The robot's tool is folded from 3 mm sheet. Please design the piece between it and the wrist's tool face; it must sit centred on the wrist and back the sheet. 200 a year.

The tool face follows ISO 9409-1-50-4-M6: 63 mm across, centring bore 31.5 and 6.2 deep, four M6 threads on a 50 mm circle. A 6 mm dowel sits on the same circle, midway between two threads, and stands 9 mm out of the face. The dowel also has to locate the 3 mm sheet. The M6 screws are 16 long, pass through the sheet and need at least 6 mm of thread in the wrist.

Load: 3 kg held up to 170 mm in front, about 5 N m. It is wiped with cleaner daily.

The dowel fixes the thickness: it stands out 9 mm, and the sheet takes the last 3, so the adapter is 6 mm thick. The 16 mm screws then keep 7 mm in the wrist.

Centring is a lathe job, so I turn it from 6061 and drill it afterwards. A spigot of 31.46 mm enters the 31.5 bore with 0.04 mm of play. It is 5 mm long and so cannot touch the floor at 6.2; the flat face seats first.

The disc matches the tool face at 63 mm, which gives the sheet its full support. The 5 N m then spreads over the whole face, and each screw sees well under 100 N.

Screw holes are 6.6 mm, so the screws clamp and do not locate. The dowel's hole is 6.1 mm and sets the angle. A 20 mm bore takes out metal that carries nothing. Anodising resists the cleaner.

The part in build123d (millimetres):

```python
"""Tool adapter."""

from build123d import *

TOOL_PCD, TOOL_PILOT, TOOL_FACE, ADAPTER_T = 50, 31.5, 63, 6  # ISO 9409-1-50-4-M6
DOWN = (Align.CENTER, Align.CENTER, Align.MAX)


def section(*points):
    """Half section to revolve about Z, from corners (radius, z) or (radius, z, chamfer)."""
    corners = []
    for before, point, after in zip(points[-1:] + points[:-1], points, points[1:] + points[:1]):
        here = Vector(point[:2])
        corners += [here + (Vector(p[:2]) - here).normalized() * point[2] for p in (before, after)] if len(point) > 2 else [here]
    with BuildSketch(Plane.XZ) as sketch:
        Polygon(*corners, align=None)
    return sketch.sketch


def holes(d, depth, places):
    """Each place has its z pointing out of the hole."""
    with Locations(*places):
        Cylinder(d / 2, depth, align=DOWN, mode=Mode.SUBTRACT)


def on_circle(radius, count, z, start=0.0):
    return [Rot(0, 0, start + 360 * k / count) * Pos(radius, 0, z) for k in range(count)]


def tool_screws(z):
    return on_circle(TOOL_PCD / 2, 4, z, 45)


def tool_dowel(z):
    return [Pos(TOOL_PCD / 2, 0, z)]


pilot = TOOL_PILOT / 2 - 0.02
with BuildPart() as adapter:
    revolve(section((10, -5), (pilot, -5, 0.5), (pilot, 0), (TOOL_FACE / 2, 0, 0.5), (TOOL_FACE / 2, ADAPTER_T, 0.5), (10, ADAPTER_T)), Axis.Z)
    holes(6.6, ADAPTER_T, tool_screws(ADAPTER_T))
    holes(6.1, ADAPTER_T, tool_dowel(ADAPTER_T))

result = adapter.part
```
